Inside a laboratory cabinet, a box round the joints of the hydrogen, methane, oxygen and nitrogen lines is kept under suction by the building's extraction, and this part is where the extraction's 50 mm bore hose is pushed on and clamped. It passes through a Ø50.2 hole in the cabinet's rear panel, which is 3 mm mild steel; the box's wall lies flat against the panel's inner face and has a Ø47 outlet on the same axis, which must not be narrowed. Apart from the pull of the hose it carries no load, and 20 a year will do.

A hose needs a round, stiff end to clamp on, and the air needs a passage without a step. A length of Ø50 × 1.5 mm steel tube gives both: its outside fits the hose, and its Ø47 bore equals the box's outlet.

It is sawn square at both ends, 43 mm long. The inner end stops level with the panel's inner face, since anything further would hold the box off the panel. The other 40 mm stand out at the back, for the hose and its clamp.

S235 welds directly to the mild steel panel, and both are powder-coated together afterwards. The panel's hole leaves 0.1 mm all round, so the tube stands centred for welding without a fixture. A flanged or beaded spigot would need forming or more welding, which a clamped suction hose doesn't call for.

The part in OpenSCAD (millimetres):

```openscad
// Exhaust spigot.

$fn = 96;

spigot = [50, 1.5, 43];  // outside diameter, wall, height
eps = 0.01;

outside = spigot[0];
inside = spigot[0] - 2 * spigot[1];
high = spigot[2];

difference() {
    cylinder(d = outside, h = high);
    translate([0, 0, -eps])
        cylinder(d = inside, h = high + 2 * eps);
}
```
